A prosthetic socket of printed nylon has to be bolted to a standard pyramid adapter. Nylon creeps under a screw's clamping force, and the socket must stay airtight because suction holds it on the wearer. This part gives the screws something to hold.

The socket's floor is 16 mm thick and flat inside over a diameter of 68 mm; it can be recessed and pierced to suit you. The adapter bears on the outside of the floor, which is the datum. Four M6 screws on a 36 mm square enter from there and reach 11 mm in. The thigh rests on the inside, so nothing may stand above 16 mm.

Loads from the leg are 126 N m of bending and 1,000 N along the thigh. Quantity: five a year.

If the screws squeezed the nylon, they would slacken as it crept. So this is a disc inside the socket with four posts that pass through the floor and end level with its underside. The adapter clamps against metal.

The disc is 64 mm across, just enough to hold the 12 mm posts, whose outer edges lie on a 62.9 mm circle. It is 8 mm thick, sunk flush with the inside of the floor, and the posts fill the other 8 mm.

The M6 threads run 12.5 mm deep, more than the screws' 11, and the drilled holes stop at 14.2 mm. The 1.8 mm left above them is unbroken, so no air passes along a thread. That needs flat-ended holes, as drawn: a 5 mm drill taken to 14.2 mm at full diameter runs its point 1.5 mm further and leaves only 0.3 mm. So the drill's point stops at 14.2 mm, and a 5 mm end mill finishes the hole flat to that depth before a bottoming tap goes in. Epoxy beds the plate and seals round the posts.

Bending loads a pair of screws with 126 / 0.036 = 3.5 kN, or 1.75 kN each, which threads in 7075 can take. The piece is milled from plate.

The part in CadQuery (millimetres):

```python
"""Anchor plate. Bedded in epoxy in the socket's floor. Its posts reach through to the pyramid, so that the screws clamp metal, and its threads are blind, so that no air gets in."""

import cadquery as cq

LEAD_IN = 0.3
ADAPTER_HOLES = [(x, y) for x in (-18, 18) for y in (-18, 18)]  # four-hole adapter, M6 on a 36 mm square
SOCKET_FLOOR = 16
ANCHOR_D = 64
ANCHOR = 8
ANCHOR_POST, ANCHOR_TAPPED, ANCHOR_DRILLED = 12, 12.5, 14.2


def posts(places, d, z0, z1):
    return cq.Workplane("XY", origin=(0, 0, z0)).pushPoints(places).circle(d / 2).extrude(z1 - z0)


result = (
    cq.Workplane("XY", origin=(0, 0, SOCKET_FLOOR - ANCHOR))
    .circle(ANCHOR_D / 2)
    .extrude(ANCHOR)
    .faces(">Z")
    .edges()
    .chamfer(LEAD_IN)
    .union(posts(ADAPTER_HOLES, ANCHOR_POST, 0, SOCKET_FLOOR - ANCHOR))
    .cut(posts(ADAPTER_HOLES, 6, 0, ANCHOR_TAPPED))
    .cut(posts(ADAPTER_HOLES, 5, 0, ANCHOR_DRILLED))
)
```
